If a clamp slips, the counterweights of a telescope mount must not slide off the end of their shaft, and this piece, 200 a year, stops them. The shaft is 38.1 mm across with an M8 thread, 18 mm deep, in its end face, and the weights have a 38.4 mm bore that opens to 40.4 mm at the face; four of them weigh 39 kg and can hang on the stop. Observers take it off by bare hand to add weights, in the dark and at down to -20 °C, and its screw, an M8 countersunk one 25 mm long, must come away with it and leave at least 12 mm of thread in the shaft.

The stop has to overlap the weight's open mouth of 40.4 mm all round. A disc 57 mm across, with 1 mm edges, gives a bearing ring more than 7 mm wide and is large enough to turn by hand. Four hanging weights press with 39 × 9.81 = 383 N, under 1 MPa on that ring. The blow of a sliding weight remains to be tested.

It is turned from 6061-T6 bar, light on the end of a long shaft, and anodised.

The thickness of 10 mm is shared by the screw's countersink and about 5 mm of M8 thread. The screw is locked in that thread, so both come off as one. Its head lies just under the face, and 15 mm of the screw stands out for the shaft.

The rim is left plain.

CAD program (build123d, mm):

```python
"""Safety knob. Tapped M8 and locked on its screw, so that both come off by hand as one."""

import math
from build123d import *

FLAT_HEAD, SUNK = 2.24, 0.1  # ISO 10642 head over thread size; its top under the face
SAFETY_D, SAFETY_T = 57, 10


def outline(*corners):
    """A face from corners (x, y, fillet, radius of the arc that leads to the next corner)."""
    corners = [(*c, 0, 0)[:4] for c in corners]
    with BuildSketch(mode=Mode.PRIVATE) as shape:
        with BuildLine():
            for a, b in zip(corners, corners[1:] + corners[:1]):
                RadiusArc(a[:2], b[:2], a[3]) if a[3] else Line(a[:2], b[:2])
        make_face()
        for x, y, r, _ in corners:
            if r:
                fillet(shape.vertices().sort_by_distance((x, y, 0))[0], r)
    return shape.sketch


def section(profile):
    """A face from corners (radius, z, chamfer); a negative chamfer is a radius."""
    corners = []
    for before, (r, z, *edge), after in zip(profile[-1:] + profile, profile, profile[1:] + profile[:1]):
        if edge and edge[0] > 0:
            corners += [(r + (p[0] - r) * edge[0] / math.dist(p[:2], (r, z)), z + (p[1] - z) * edge[0] / math.dist(p[:2], (r, z))) for p in (before, after)]
        else:
            corners.append((r, z, -edge[0] if edge else 0))
    return outline(*corners)


def turned(profile):
    revolve(Plane.XZ * section(profile), Axis.Z)


SAFETY_KNOB = [(4, 0), (SAFETY_D / 2, 0, 1), (SAFETY_D / 2, SAFETY_T, 1), (4, SAFETY_T, 4 * (FLAT_HEAD - 1) + SUNK)]

with BuildPart() as knob:
    turned(SAFETY_KNOB)

result = knob.part
```
